- Outer tube of an electric leg with 200 mm stroke. It guides the nut's carrier and keeps dirt out.
- Datum: motor-side end, Z = 0, on the screw's axis. The far end lies at Z = 340.
- Inside travels a carrier 39 mm wide and a nut flange 48 mm in diameter, cut to 40 mm across flats. The carrier's guide block, which runs on the rail, is 40 mm wide.
- A profile rail, 24 mm wide and 295 mm long, starts at Z = 40 with its base 29.5 mm from the axis. It has eight M4 threads in its base, from Z = 50 at 40 mm pitch.
- Both end pieces have a 51.96 mm spigot, 3.5 mm long, and four M5 screws on a 70 mm circle.
- Magnetic switches for 5.2 mm T-slots must slide along the outside.
- The nut's grease nipple stops at Z = 45, opposite the rail. A barbed push-in plug for an 8 mm hole closes the way to it.
- The rail takes 6.1 N m of screw torque. A runaway pulls the ends apart with up to 6.85 kN.
- 60 a year.

A closed tube with a rail seat deep inside and slots outside is a natural extrusion. Milling it from solid would mean reaching 170 mm into a narrow cavity from each end. 6063 suits the fine slots.

The section is 68 mm square. Its cavity joins a 50 mm round for the nut flange to a 41 mm wide slot for the carrier, with 1 mm of clearance on each side. The guide block has only 0.5 mm on each side. The rail's seat is extruded proud and broached. Both 52 mm end bores are then cut from that seat, so rail and screw run parallel.

The rail is screwed on from outside, since no key reaches its base from within. The wall there is 4.5 mm, and the heads are sunk 2.2 mm. In a runaway each end screw takes 6,850 / 4 = 1.7 kN, on at least 11 mm of thread. The threaded holes leave only 1.75 mm to the cavity. An 8 mm port at Z = 45 lets in the grease gun, and the plug keeps dirt out of it.

The part in CadQuery (millimetres):

```python
"""Barrel. The rail's seat is broached, and both registers are bored from it."""

import math
import cadquery as cq

LEAD_IN = 0.5  # chamfer at bores and spigots
MOTOR_PCD = 70
BOLT_AT = MOTOR_PCD / 2 * math.cos(math.radians(45))
DRIVE_L = 91
NUT_FLANGE_T = 10
GREASE_PORT_D = 8
RAIL_SEAT_STOCK = 0.5  # the seat of a guide rail stands so much above the wall beside it
BUFFER_T = 10
LEG_OVERRUN = 6
SLOT_W, SLOT_INSIDE, SLOT_DEEP, SLOT_LIP = 5.2, 6.5, 6, 1.4  # T-slot for cylinder switches
LEG_W = 68
LEG_R = 3
MOTOR_AT = 181
BARREL_AT = 248
BARREL_L = 340
CAVITY_W = 41
CAVITY_H = 59
CAVITY_D = 50
REGISTER_D = 52
REGISTER_L = 4
SLOT_AT, LINE_AT, BAND_LINES = 16, 20, (-7, 0, 7)
RAIL_SCREWS_AT, RAIL_PITCH, RAIL_SCREWS, RAIL_HEAD_DEPTH = 298, 40, 8, 2.2
LEG_RAIL = (24, 8.5)
LEG_SEAT_W = LEG_RAIL[0] + 2
LEG_NUT_AT = MOTOR_AT + DRIVE_L + BUFFER_T + LEG_OVERRUN
LEG_GREASE_AT = LEG_NUT_AT + NUT_FLANGE_T / 2  # over the nipple when the leg is shut
PITCH = {3: 0.5, 4: 0.7, 5: 0.8, 6: 1, 8: 1.25, 10: 1.5, 12: 1.75}
CLEARANCE = {3: 3.4, 4: 4.5, 5: 5.5, 6: 6.6, 8: 9, 10: 11, 12: 13.5}
COUNTERBORE = {3: 6.5, 4: 8, 5: 10, 6: 11, 8: 15, 12: 20}

RAIL_SCREW_ROW = [RAIL_SCREWS_AT + k * RAIL_PITCH for k in range(RAIL_SCREWS)]

# The cavity, less the rail's seat
seat = (
    cq.Workplane("XY")
    .center(0, CAVITY_H / 2 + 1)
    .rect(LEG_SEAT_W, 2)
    .extrude(BARREL_L)
)
cavity = (
    cq.Workplane("XY")
    .rect(CAVITY_W, CAVITY_H + 2 * RAIL_SEAT_STOCK)
    .extrude(BARREL_L)
    .cut(seat)
    .union(cq.Workplane("XY").circle(CAVITY_D / 2).extrude(BARREL_L))
)

# T-slots in the side walls
switch_slots = (
    cq.Workplane("XY")
    .rarray(LEG_W, 2 * SLOT_AT, 2, 2)
    .rect(2 * SLOT_LIP, SLOT_W)
    .extrude(BARREL_L)
    .rarray(LEG_W - SLOT_LIP - SLOT_DEEP, 2 * SLOT_AT, 2, 2)
    .rect(SLOT_DEEP - SLOT_LIP, SLOT_INSIDE)
    .extrude(BARREL_L)
)

# Lines along the outside
lines = (
    cq.Workplane("XY")
    .rarray(2 * LINE_AT, LEG_W, 2, 2)
    .rect(3, 2)
    .extrude(BARREL_L)
    .pushPoints([(x, y) for x in (-LEG_W / 2, LEG_W / 2) for y in BAND_LINES])
    .rect(1, 1.5)
    .extrude(BARREL_L)
)

# Register with its lead-in
register = (
    cq.Workplane("XZ")
    .polyline([
        (0, 0),
        (REGISTER_D / 2 + LEAD_IN, 0),
        (REGISTER_D / 2, LEAD_IN),
        (REGISTER_D / 2, REGISTER_L),
        (0, REGISTER_L),
    ])
    .close()
    .revolve(360, (0, 0), (0, 1))
)

barrel = (
    cq.Workplane("XY")
    .rect(LEG_W, LEG_W)
    .extrude(BARREL_L)
    .edges("|Z")
    .fillet(LEG_R)
    .cut(cavity)
    .cut(switch_slots)
    .cut(lines)
    .cut(register)
    .cut(register.mirror("XY", (0, 0, BARREL_L / 2)))
)

# M5 threads in both ends, on their core holes
for z, way in ((0, -1), (BARREL_L, 1)):
    end = cq.Workplane(cq.Plane(origin=(0, 0, z), xDir=(1, 0, 0), normal=(0, 0, way)))
    barrel = (
        barrel.copyWorkplane(end)
        .rarray(2 * BOLT_AT, 2 * BOLT_AT, 2, 2)
        .cboreHole(5 - PITCH[5], 5, 19, depth=19 + math.ceil(2.5 * PITCH[5]))
    )

# Rail screws
barrel = (
    barrel.copyWorkplane(cq.Workplane("ZX", origin=(0, LEG_W / 2, 0)))
    .pushPoints([(z - BARREL_AT, 0) for z in RAIL_SCREW_ROW])
    .cboreHole(CLEARANCE[4], COUNTERBORE[4], RAIL_HEAD_DEPTH, depth=(LEG_W - CAVITY_H) / 2)
)

# Grease port
barrel = (
    barrel.copyWorkplane(cq.Workplane("XZ", origin=(0, -LEG_W / 2, 0)))
    .pushPoints([(0, LEG_GREASE_AT - BARREL_AT)])
    .hole(GREASE_PORT_D, depth=(LEG_W - CAVITY_H) / 2)
)

result = barrel
```
